- A gripping hand for a toy robot's forearm. It holds an accessory of 20 g by a 4 mm bar, and turns by hand at the wrist.
- Datum: wrist axis, z along it; the forearm lies towards -y.
- The forearm ends in a lug, 9.6 mm wide with a round end, from z = 2 down to -11. Its +x side slants outward, to a width of about 11 mm at the root.
- Behind the lug stands the forearm's end wall, taller than the hand: about 6 mm from the axis at the lug, and 4.4 mm at its rim, beyond x = 10.
- Lug's bore: 5.5 mm, from z = 2 to -3, with a friction ring near its top that grips a 5.3 mm shaft. Below z = -3 the bore widens to 7.3 mm and is open for a tool.
- Swing: about 90 degrees one way (clockwise, seen from +z) and 5 the other.
- The hand should match the upper arm's boom, 22 mm thick.
- Drops from 850 mm onto a hard floor; a child must not be able to pull it off.
- 100,000 a year.

Hand and wrist shaft are one ABS moulding, which saves a separate pin. The shaft is 5.33 mm across and reaches z = -3.1, just past the bore's narrow part.

A 2.6 x 8 mm screw with a 7 mm washer goes up into the shaft's end. The washer seats on the shaft, not on the lug, so about 0.2 mm of play remains and the ring alone sets the friction. A block above the lug gives the screw its depth of plastic. Left solid, it would be a lump about 7 mm thick, which would sink on the outside and hold up the moulding cycle. From below there is no room to core it, as the shaft leaves less than 0.5 mm to the outer walls. So it is cored from above: a recess down to z = 4.1 leaves walls of 1.2 to 1.6 mm and a 2 mm floor over the lug, from which a 4 mm cap over the screw's hole rises to z = 7. The recess has a flat side towards the grip, as the hollow from below comes within 2.6 mm of the wrist axis there, and a round recess 6 mm across would break into it.

The grip is a C with 4.7 mm between its inner faces at the open side and 5.2 mm at the top. Bare, that would let the 4 mm bar in but not hold it: with 0.7 to 1.2 mm of play and a 5 mm mouth to leave by, the bar would slide out when the hand is tipped. So a strip of soft sponge rubber, 1.5 mm thick, 5 mm wide and 21 mm long, is glued to the inner face at y = 7 after moulding; the bar squeezes it by 0.3 to 0.8 mm. Soft sponge then presses with at least 0.014 N/mm2 on about 56 mm2, which is 0.8 N. With a friction of 0.3 on both sides of the bar that holds 2 x 0.3 x 0.8 = 0.5 N, against the accessory's weight of 0.2 N. The strip is a bought piece; the program builds the moulding alone. The hand is 22 mm thick, so it is cored from below to walls of about 1.5 mm. The same open side clears the lug's round end by at least 0.4 mm, and the whole piece draws along the wrist axis without slides.

The part in CadQuery (millimetres):

```python
"""Hand. A C-shaped grip, cored from below, whose pin turns in the forearm's lug; the screw and washer seat on that pin. The origin is on the wrist."""

from math import atan2, cos, radians, tan
import cadquery as cq

WALL = 1.5
FINE = 0.7
SCREW_L = 8
PILOT = 2.05
HINGE_PIN = 5.3
BOOM_HALF = 11
WRIST_R = 4.8
KNUCKLE = 2
WRIST_PIN_END = -3.1
KNUCKLE_ROOM = [(-WRIST_R - 0.6, -7), (7, -7), (7, WRIST_R + 1), (-WRIST_R - 0.6, WRIST_R + 1, WRIST_R + 0.5)]
HAND = [(WRIST_R, -WRIST_R, 4.5), (WRIST_R, 2, 3), (2.2, 4.3), (2.2, 6.8), (-8.1, 15.4), (-15.4, 14.6), (-23.3, 6), (-19.9, 2.8), (-15.2, 7.3),
        (-10, 7.1), (-7, 2), (-13, 2.5), (-15.1, -2.1), (-10.7, -5), (-4.6, -WRIST_R)]
HAND_CORE = [(3.3, -3.3, 3.2), (3.3, 1.3), (0.8, 3.5), (0.8, 6.1), (-8.6, 13.9), (-14.7, 13.2), (-20.2, 7.2), (-19, 5.8), (-15.7, 8.8), (-9.1, 8.5),
             (-4.8, 0.6), (-12.1, 1), (-13.3, -1.6), (-10.4, -3.5), (-4.6, -3.3)]
WRIST_CORE = [(3, -3, 2.7), (3, 1.2), (1.3, 2.8), (-0.4, 2.8), (-1.9, -3)]  # from above; its flat side keeps a wall to the hollow


def sketch(points, height, inset=0):
    """A closed outline at a height, through counterclockwise corners (x, y) or (x, y, radius), drawn inset inside them."""
    corners, arcs = [cq.Vector(p[0], p[1]) for p in points], []
    for k, here in enumerate(corners):
        come, go = (here - corners[k - 1]).normalized(), (corners[(k + 1) % len(corners)] - here).normalized()
        turn = atan2(come.cross(go).z, come.dot(go))
        side = 1 if turn > 0 else -1
        inward = cq.Vector(-come.y - go.y, come.x + go.x).normalized()
        tip = here + inward * (inset / cos(turn / 2))
        r = max(points[k][2] - side * inset, 0.3) if len(points[k]) > 2 else 0
        reach = r * tan(abs(turn) / 2)
        arcs.append((tip - come * reach, tip + inward * (side * r * (1 / cos(turn / 2) - 1)), tip + go * reach, r))
    last = arcs[-1][2]
    outline = cq.Workplane("XY", origin=(0, 0, height)).moveTo(last.x, last.y)
    for start, mid, end, r in arcs:
        outline = outline.lineTo(start.x, start.y)
        if r:
            outline = outline.threePointArc((mid.x, mid.y), (end.x, end.y))
    return outline.close().val()


def lean(height, draft):
    return abs(height) * tan(radians(draft))


def pad(points, start, end, draft=FINE, bevel=0):
    """Raises an outline from start to end with draft (negative: it widens); the far edge is bevelled."""
    knee = end - bevel
    levels = [(start, 0), (knee, lean(knee - start, draft))]
    if bevel:
        levels.append((end, levels[1][1] + bevel))
    return cq.Workplane(obj=cq.Solid.makeLoft([sketch(points, h, i) for h, i in levels], True))


def spin(profile):
    """Revolves a profile of (radius, height) corners about the wrist's axis."""
    return cq.Workplane("XZ").polyline(profile).close().revolve(360, (0, 0, 0), (0, 1, 0))


hand = pad(HAND, -BOOM_HALF, BOOM_HALF, bevel=0.4)  # a sponge strip is glued to the C's inner face at y = 7

hollow = (
    pad(HAND_CORE, -BOOM_HALF, BOOM_HALF - WALL)
    .union(pad(KNUCKLE_ROOM, -BOOM_HALF, KNUCKLE + 0.1))
    .cut(pad([(-3.8, -4.5), (5, -4.5), (5, 4), (-1.6, 4)], KNUCKLE + 0.1, BOOM_HALF, draft=-FINE))
)
hand = hand.cut(hollow)

# cores the block over the lug from above, less a cap over the screw's hole
cap_floor, cap_top = KNUCKLE + 2.1, 7
cap = spin([(0, cap_floor), (2, cap_floor), (2 - lean(cap_top - cap_floor, FINE), cap_top), (0, cap_top)])
hand = hand.cut(pad(WRIST_CORE, cap_floor, BOOM_HALF, draft=-FINE).cut(cap))

pin_root, pin_r = KNUCKLE + 0.1, (HINGE_PIN + 0.03) / 2
tip_r = pin_r - lean(WRIST_PIN_END - pin_root, FINE)
hand = hand.union(
    spin([(0, pin_root), (pin_r, pin_root), (tip_r, WRIST_PIN_END + 0.3), (tip_r - 0.3, WRIST_PIN_END), (0, WRIST_PIN_END)])
)

floor, r = WRIST_PIN_END + SCREW_L + 1, PILOT / 2
hand = hand.cut(
    spin([(0, WRIST_PIN_END), (r + 0.3, WRIST_PIN_END), (r, WRIST_PIN_END + 0.3), (r - lean(floor - WRIST_PIN_END, FINE), floor), (0, floor)])
)

result = hand
```
